At the end of each arm of a camera drone, a motor plate must be held to a thin-walled tube without crushing it. This part sits inside the tube, under the plate.

Datum: the end face of the tube.
- Tube: 22 mm wide and 35 mm high inside, wall 1.5 mm.
- The motor plate lies on the outside of the tube. Plate and tube have 4.5 mm holes on the centre line, 7.5 and 16.5 mm from the datum.
- Two such parts face each other in a tube, with two motor sockets (20 x 8 x 16 mm each) and a soft pad between them. They need 18.5 mm of height.
- Each socket has a recess 10.2 x 2.2 mm, 0.7 mm deep, centred 12 mm from the datum. The part must keep the socket from being pulled out.
- Load: 60 N of thrust, acting 27 mm beyond the datum, and a swivel torque of 1.25 N m.
- 720 a year.

The part has to give the screws a thread, spread their pull over the wall and hold a socket. It is milled from 6061-T6, which takes M4 threads and bonds well.

A flange 24 x 21.7 x 3 mm lies against the tube's wall. It leaves 0.15 mm a side for epoxy, and two chamfered corners lead it in. Only the middle needs depth, so a 10 mm wide boss brings the height to 8 mm and leaves 3 mm of metal on each side of the threads.

Two M4 holes stand 9 mm apart, because a single screw would let the motor swivel. The torque puts 1.25 N m / 9 mm = 139 N on each. The thrust's moment adds 60 N x 39 / 9 = 260 N of pull, little for 7 mm of engaged thread.

A key 2 mm wide and 0.6 mm high on the boss enters the socket's recess. Two parts leave 35 - 16 - 0.3 = 18.7 mm between them.

CAD program (CadQuery, mm):

```python
"""Tip insert. One lies under each motor plate, with its flange on the tube's wall; the motors' sockets lie between the two.

Its origin is the middle of the boss's face toward the socket, 12 mm inside the tube's end; x points out of the tube, and z to the wall under the plate."""

import cadquery as cq

ARM_W = 25
ARM_WALL = 1.5
INSERT_W = ARM_W - 2 * ARM_WALL - 0.3
INSERT_FLANGE = 3
INSERT_LEAD = 1
TIP_INSERT, TIP_INSERT_T, TIP_BOSS, TIP_KEY = 24, 8, 10, (2, 0.6)  # the key lies in the grip recess of a motor's socket
TUBE_END = 27  # short of the motor axis
TIP_AT, TIP_PITCH = TUBE_END + TIP_INSERT / 2, 9
TIP_SCREWS = [(-TIP_AT + k * TIP_PITCH / 2, 0) for k in (1, -1)]  # two, so that the motors cannot swivel

boss = cq.Workplane("XY").rect(TIP_INSERT, TIP_BOSS).extrude(TIP_INSERT_T)
key = cq.Workplane("XY").rect(TIP_KEY[0], TIP_BOSS).extrude(-TIP_KEY[1])

result = (
    cq.Workplane("XY", origin=(0, 0, TIP_INSERT_T))
    .rect(TIP_INSERT, INSERT_W)
    .extrude(-INSERT_FLANGE)
    .edges("|Z and <X")
    .chamfer(INSERT_LEAD)
    .union(boss)
    .union(key)
    .faces(">Z")
    .workplane(origin=(0, 0, TIP_INSERT_T))
    .pushPoints([(TIP_AT + x, y) for x, y in TIP_SCREWS])
    .hole(4)
)
```
